Four of these a year form the root of a robot's tracked arm. Origin: swivel axis, at the middle of the track. x runs to the tip, z outward.

The arm bolts to a hub whose 25 mm face lies at z = −33.5. A bearing's inner ring, 27.2 mm outside, is flush with it; the housing round it must stay clear. Two 4 mm dowels stand out 5 mm at x = 9 and −8. An 8 mm axle runs from there to an 11 x 1.5 mm head that ends at z = 23.5. On it turns a wheel, 47 mm across, from z = −27 to 19; only its bearings' inner rings, 10.6 mm outside, may be touched. A drive belt's strands pass 12.8 mm either side of the middle.

A servo's shaft points inward, and its ears rest on z = −5.5 from the inner side, bolted at x = 34.85, y = ±5. Its case starts at x = 39.4 and slides 0.7 mm each way. Two rails key on at x = 27.5, y = ±10. A tie plate lies on z = 23.5, over the ear bolts.

Load: 24 N across the arm at x = 135.

All the torque enters through the dowels, so it runs through the inner prong and the block that joins the prongs. The prong is 4.5 mm thick and 20 mm wide. Just beyond the outer dowel it sees 24 N × 126 mm / (4.5 × 20² / 6), about 10 MPa. PETG carries that if it bends along the layers, so the fork is printed on its edge. The holes for axle and dowels are then reamed.

The block is the weaker spot. It is 6 mm thick and 20 mm wide, and the load twists it: 24 N × 107.5 mm / (0.27 × 20 × 6²), about 13 MPa of shear. That acts between the layers, where a print is weakest. So the fork is printed solid, and the first one is proved with 36 N at x = 135, its hub held fast, before an arm is used.

The 20 mm width matches the rails' keys and passes between the belt's strands with 2.8 mm each side. A block 6 mm thick joins the prongs, 1 mm clear of the wheel. From it a 6 mm web runs out under the servo's ears. Web and outer prong stop 0.8 mm short of the case, which leaves room for its slide.

A raised pad, 1 mm high, 27 mm long and 20 mm wide, meets hub and inner ring and keeps the prong off the housing. Bosses 0.9 mm high and 10.4 mm across face the wheel's inner rings. Nuts for the ears and the tie plate sit in hexagonal pockets.

CAD program (FreeCAD, mm):

```python
"""Shoulder fork."""

import math
import FreeCAD as App
import Part
from FreeCAD import Vector

ARM = 135  # swivel axis to idler axis
MOTOR_AT = 49.5  # swivel axis to the drive servo's shaft
TRACK_X = 102  # middle of the body to the middle of a track
SIDE_PLAY = 0.1  # each side of a wheel's inner rings
PLAY = 0.25  # round parts that drop in
LEAD_IN = 0.5
LAYER = 0.25  # printed heights are whole layers
M3_CLEAR = 3.4
PILOT_30 = 2.4
M3_AF = 5.5
NUT_PLAY = 0.2
SV_L = 40.4
SV_UP = 10
SV_EAR_T = 2.5
SV_PITCH, SV_ACROSS = 49.5, 10  # ear holes
SV_AX = 10.1  # shaft from the nearer end
SV_COLLAR_H = 1.6
SV_SPLINE_H = 3.8
SV_MID = SV_AX - SV_L / 2
SV_NEAR, SV_FAR = SV_MID + SV_PITCH / 2, SV_MID - SV_PITCH / 2
SV_TOP = SV_UP + SV_COLLAR_H + SV_SPLINE_H
SV_SIDES = (-SV_ACROSS / 2, SV_ACROSS / 2)
HORN_T = 2.5
HORN_ABOVE = 1.1
B688 = (8, 16, 5, 10.6, 13.4)
B6705 = (25, 32, 4, 27.2, 29.8)
BODY_X = 46  # middle of the robot's body to the plane from which BEARING_ZS, HORN_Z and HUB_Z count
BEARING_ZS = (12.5, 18.5)  # two 6705, one each side of a shoulder in the housing
HORN_FLOAT = 0.5  # the horn stands so far off the spline's end, so that neither housing nor arm presses on the servo's shaft
HORN_Z = -SV_EAR_T + SV_TOP + HORN_FLOAT + HORN_ABOVE
HUB_CUP = HORN_T + HORN_FLOAT
HUB_Z = HORN_Z - HUB_CUP
HUB_COLLAR_D = 27
HUB_FACE = BEARING_ZS[1] + B6705[2] - HUB_Z
DOWELS = [(9, 0), (-8, 0)]
DOWEL_D = 4
DRUM_HALF = 14
FLANGE_T = 5
WHEEL_HALF = DRUM_HALF + FLANGE_T
PULLEY_FACE = 6
PULLEY_FLANGE_T = 2
PULLEY_END = -WHEEL_HALF - PULLEY_FACE - PULLEY_FLANGE_T
AXLE_HEAD_D = 11
AXLE_HEAD_T = 1.5
RUN_GAP, BOSS_D = 1, 10.4  # between wheel and prong; the bosses meet the inner rings only
FORK_W = 20
OUTER_T = 3.5
HUB_PRONG_T = 4.5
OUTER_Z = WHEEL_HALF + RUN_GAP
FORK_FACE = OUTER_Z + OUTER_T
HUB_PRONG_Z = PULLEY_END - RUN_GAP - HUB_PRONG_T
HUB_END = HUB_Z + HUB_FACE + BODY_X - TRACK_X  # the hub's face
PRONG_END, HUB_PRONG_END, PRONG_CORNER = 9, 17, 3
SHOULDER_BLOCK, TIP_BLOCK = (24.5, 30.5), (-36, -29)
EAR_Z = -5.5
WEB_T = 6
EAR_NUT_DEEP, TIE_NUT_DEEP = 3, 1.5
SERVO_SLIDE = 0.8  # room at each end of the drive servo, which slides on its ear holes to tension the belt
RAIL_W = 16
RAIL_AT = (sum(SHOULDER_BLOCK) / 2, ARM + sum(TIP_BLOCK) / 2)
RAIL_KEY = (2.8, 1.5)
EAR_U = (MOTOR_AT - SV_NEAR, MOTOR_AT - SV_FAR)


def block(x0, x1, y0, y1, z0, z1):
    return Part.makeBox(abs(x1 - x0), abs(y1 - y0), abs(z1 - z0), Vector(min(x0, x1), min(y0, y1), min(z0, z1)))


def rods(spots, d, z0, z1):
    return [Part.makeCylinder(d / 2, abs(z1 - z0), Vector(x, y, min(z0, z1))) for x, y in spots]


def cones(spots, d0, d1, z0, z1):
    return [Part.makeCone(d0 / 2, d1 / 2, z1 - z0, Vector(x, y, z0)) for x, y in spots]


def hexagons(spots, af, z0, z1, turn=0):
    r = af / 2 / math.cos(math.pi / 6)
    angles = [math.radians(turn + 60 * i) for i in range(6)]
    solids = []
    for x, y in spots:
        points = [Vector(x + r * math.cos(a), y + r * math.sin(a), z0) for a in angles]
        solids.append(Part.Face(Part.makePolygon(points + points[:1])).extrude(Vector(0, 0, z1 - z0)))
    return solids


def prong(end, root, z0, thick):
    """A flat prong from root to end along x, with chamfered corners at its end."""
    w, c = FORK_W / 2, math.copysign(PRONG_CORNER, end - root)
    corners = [(root, -w), (end - c, -w), (end, PRONG_CORNER - w), (end, w - PRONG_CORNER), (end - c, w), (root, w)]
    points = [Vector(x, y, z0) for x, y in corners]
    return Part.Face(Part.makePolygon(points + points[:1])).extrude(Vector(0, 0, thick))


def fork_fixings(ear, rail):
    """Holes and nut pockets for the servo's ear and for the tie plate; groove and pilot hole for both rails."""
    spots, af, w, (key, deep) = [(ear, v) for v in SV_SIDES], M3_AF + NUT_PLAY, FORK_W / 2, RAIL_KEY
    grooves = [block(rail - (key + NUT_PLAY) / 2, rail + (key + NUT_PLAY) / 2, e * (w - deep - LAYER), e * w, -RAIL_W / 2 - PLAY, RAIL_W / 2 + PLAY) for e in (-1, 1)]
    pilot = Part.makeCylinder(PILOT_30 / 2, 2 * w, Vector(rail, -w, 0), Vector(0, 1, 0))
    return (rods(spots, M3_CLEAR, EAR_Z, FORK_FACE) + hexagons(spots, af, EAR_Z + WEB_T - EAR_NUT_DEEP, EAR_Z + WEB_T, 30)
            + hexagons(spots, af, OUTER_Z, OUTER_Z + TIE_NUT_DEEP, 30) + grooves + [pilot])


w, servo_end, inner, boss = FORK_W / 2, MOTOR_AT - SV_AX - SERVO_SLIDE, HUB_PRONG_Z + HUB_PRONG_T, RUN_GAP - SIDE_PLAY

# lies on the hub and on the outer bearing's inner ring
collar = rods([(0, 0)], HUB_COLLAR_D, HUB_END, HUB_PRONG_Z)[0]
collar = collar.common(block(-HUB_COLLAR_D, HUB_COLLAR_D, -w, w, HUB_END - 1, HUB_PRONG_Z + 1))

fork = prong(-PRONG_END, servo_end, OUTER_Z, OUTER_T)
fork = fork.multiFuse([
    prong(-HUB_PRONG_END, SHOULDER_BLOCK[1], HUB_PRONG_Z, HUB_PRONG_T),
    block(*SHOULDER_BLOCK, -w, w, inner, OUTER_Z),
    block(SHOULDER_BLOCK[1], servo_end, -w, w, EAR_Z, EAR_Z + WEB_T),
    collar,
] + cones([(0, 0)], BOSS_D + RUN_GAP, BOSS_D, inner, inner + boss)
  + cones([(0, 0)], BOSS_D, BOSS_D + RUN_GAP, OUTER_Z - boss, OUTER_Z)).removeSplitter()

fork = fork.cut(rods([(0, 0)], B688[0], HUB_END, FORK_FACE) + rods([(0, 0)], AXLE_HEAD_D + 2 * PLAY, FORK_FACE - AXLE_HEAD_T, FORK_FACE))
fork = fork.cut(rods(DOWELS, DOWEL_D, HUB_END, inner) + cones(DOWELS, DOWEL_D + 2 * LEAD_IN, DOWEL_D, HUB_END, HUB_END + LEAD_IN))
fork = fork.cut(fork_fixings(EAR_U[0], RAIL_AT[0]))

result = fork.removeSplitter()
Part.show(result)
```
